Inside a spraying robot, a short wall must keep leaks from a pump bay away from the electronics beside it. With x from the centre plane, y forward from the machine's middle and z up from the soil, it joins a 2 mm aluminium cross wall at y = -650, and closes against a post and a cross tube with faces at y = -918, a floor plate at z = 1,136 (which ends at y = -912, on a frame tube with its top at z = 1,130), a deck with its underside at z = 1,473, and a gutter under that deck, 25 mm deep, which begins at y = -685. A valve reaches x = 122 on the wet side and electronics cases start at x = 214 on the dry side; the gaps at post, deck and gutter are closed by a push-on sponge that is 6 mm thick and wants squeezing by 30%. Build rate: 40 a year.

Nothing leans on this wall, so it is 2 mm aluminium 5052-H32, the same as the cross wall it is welded to.

It stands at x = 130, clear of the valve. Its free edges stay 4.2 mm from post, deck and gutter, which squeezes the 6 mm sponge by 30%. To keep that gap all along, the top edge has a step: 1,468.8 mm high under the deck, then 1,443.8 mm from y = -689 under the gutter. A straight edge would either foul the gutter or leave an open slot behind it.

At the bottom a 28 mm foot is folded toward the dry side, where it ends well short of the cases. It lies in a bed of sealant. At the rear that bed alone is not enough: the floor plate ends 6 mm short of the post, and the wall overhangs it by 1.8 mm, so leaks could run through under the corner, along the frame tube. So sealant fills this gap too, 6 mm wide, from the frame tube up to the sponge. It is laid before the wall is set down, and heaped above the floor plate, so that the wall's corner and the end of the sponge sink into it. Two 5.5 mm holes take its screws, which therefore stay out of the wet.

Laser cutting makes the step free, and one fold makes the foot. The wall is powder coated after welding.

The model, in FreeCAD:

```python
"""Splash side."""

import FreeCAD as App
import Part
from FreeCAD import Vector
from math import sqrt

clear = {3: 3.4, 4: 4.5, 5: 5.5, 6: 6.6, 8: 9, 10: 11, 12: 13.5, 16: 17.5}  # ISO 273 medium
skin = 2
deck_z = 1475
wall_y = -960
step_y = 330
service_ys = (-670, -130)
gutter_out = 15
gutter_deep = 25
sponge_gap = 4.2
frame_z = 1050
rail_tube = (60, 80, 3)
small_tube = (40, 40, 3)
frame_top = frame_z + rail_tube[1]
frame_rear = wall_y + skin
bow_top = deck_z - skin
bow_ys = (frame_rear + small_tube[0] / 2, step_y - small_tube[0] / 2)
plate_t = 6
plate_top = frame_top + plate_t
splash_x = 130
splash_y = -650
splash_foot = 28
splash_screw_ys = (-860, -720)

keel_start = bow_ys[0] + small_tube[0] / 2
splash_feet = [(splash_x + splash_foot - 10, y) for y in splash_screw_ys]
splash_top, splash_rear = bow_top - gutter_deep - sponge_gap, keel_start + sponge_gap

# The side's free edge: up the post and the bow, along the deck, and under the gutter
step, top = service_ys[0] - gutter_out - sponge_gap, bow_top - sponge_gap

# Sealant beds the foot, and under the rear corner fills the gap between floor plate and post; it is not drawn
x, z = splash_x, plate_top
r_in = skin
r_out = r_in + skin


def point(dx, h):
    """A point of the bent section, at the rear end."""
    return Vector(x + dx, splash_rear, h)


def bend(r):
    """The middle of the bend at that radius."""
    return point(r_out - r / sqrt(2), z + r_out - r / sqrt(2))


section = Part.Wire([
    Part.LineSegment(point(0, top), point(0, z + r_out)).toShape(),
    Part.Arc(point(0, z + r_out), bend(r_out), point(r_out, z)).toShape(),
    Part.LineSegment(point(r_out, z), point(splash_foot, z)).toShape(),
    Part.LineSegment(point(splash_foot, z), point(splash_foot, z + skin)).toShape(),
    Part.LineSegment(point(splash_foot, z + skin), point(r_out, z + skin)).toShape(),
    Part.Arc(point(r_out, z + skin), bend(r_in), point(skin, z + r_out)).toShape(),
    Part.LineSegment(point(skin, z + r_out), point(skin, top)).toShape(),
    Part.LineSegment(point(skin, top), point(0, top)).toShape(),
])
wall = Part.Face(section).extrude(Vector(0, splash_y - splash_rear, 0))

# Step under the gutter
wall = wall.cut(Part.makeBox(skin + 2, splash_y - step + 1, top - splash_top + 1, Vector(x - 1, step, splash_top)))

# Screw holes in the foot
for hole_x, hole_y in splash_feet:
    wall = wall.cut(Part.makeCylinder(clear[5] / 2, skin + 2, Vector(hole_x, hole_y, z - 1)))

result = wall
Part.show(result)
```
